An arm on a bench instrument swings about a fixed horizontal rod. The rod is to be designed; 400 a year.

From the middle of the rod:
- Two posts stand at ±55 mm. Slots under them let posts, rod and arm be set up to 0.7 mm to either side, to line up the arm. Each has a flat top with an M4 thread, 11 mm deep, and M4 x 16 screws are available.
- The arm's two side flanges have their outer faces at ±73.5 mm. They turn on nylon bushes for 6.35 mm shaft, whose 1 mm flanges lie outside the arm. Bought collars for the same shaft, 7.5 mm wide, sit just inside the flanges.
- The bushes must not work their way out, yet must come off for service.
- A cover wall stands 77.4 mm from the middle on one side.

The arm weighs 1.5 N and is lifted by hand for cleaning. Splashes of water, detergent and 70% ethanol are normal.

The bushes set the diameter, so ground 6.35 mm bar is used as it comes and only its ends are turned. Stainless 303 stands the splashes and cuts cleanly.

The rod lies across the posts and is screwed down through two cross holes at ±55 mm. These are 4.2 mm, a close fit for M4, and leave 1.07 mm of metal on each side. The load there is small: half the arm's weight at 18.5 mm gives 0.75 x 18.5 = 14 N mm. A 16 mm screw reaches about 9.6 mm into the post.

Outside each bush a groove, 5 mm in diameter and 0.8 mm wide, takes a standard E-clip that pulls off for service. It starts at 74.7 mm, which leaves the bush 0.2 to 0.3 mm of play.

The rod ends at 76.75 mm. That keeps 1.25 mm of full diameter behind each groove and about 0.7 mm to the cover wall with the posts in the middle of their slots. Posts set fully toward the cover bring the rod's end to 76.75 + 0.7 = 77.45 mm, against the wall, so the rod as drawn is too long for the full setting. It must be shortened to 152.9 mm. Its ends then lie at 76.45 mm, which leaves 0.25 mm to the wall at the full setting. Behind each groove 0.95 mm of full diameter remains, about 15 mm² in shear, ample for a clip that only keeps a 1.5 N arm from sliding sideways.

CAD program (OpenSCAD, mm):

```openscad
// Hinge rod.

$fn = 96;

ROD_D = 6.35;
ROD_L = 153.5;
POST_PITCH = 110;
POST_HOLE_D = 4.2;
ARM_W = 147;
BUSH_FLANGE = 1;
CLIP_GROOVE = [5, 0.8];  // floor diameter, width
GROOVE_AT = ARM_W / 2 + BUSH_FLANGE + 0.2;
SIDES = [-1, 1];
eps = 0.1;

module ring(bore, outside, length) {
    rotate_extrude()
        translate([bore / 2, 0])
            square([(outside - bore) / 2, length]);
}

module rod() {
    difference() {
        cylinder(d = ROD_D, h = ROD_L, center = true);

        for (side = SIDES) {
            translate([0, 0, side * (GROOVE_AT + CLIP_GROOVE[1] / 2) - CLIP_GROOVE[1] / 2])
                ring(CLIP_GROOVE[0], ROD_D + 2 * eps, CLIP_GROOVE[1]);

            translate([0, 0, side * POST_PITCH / 2])
                rotate([90, 0, 0])
                    cylinder(d = POST_HOLE_D, h = ROD_D + 2 * eps, center = true);
        }
    }
}

rod();
```
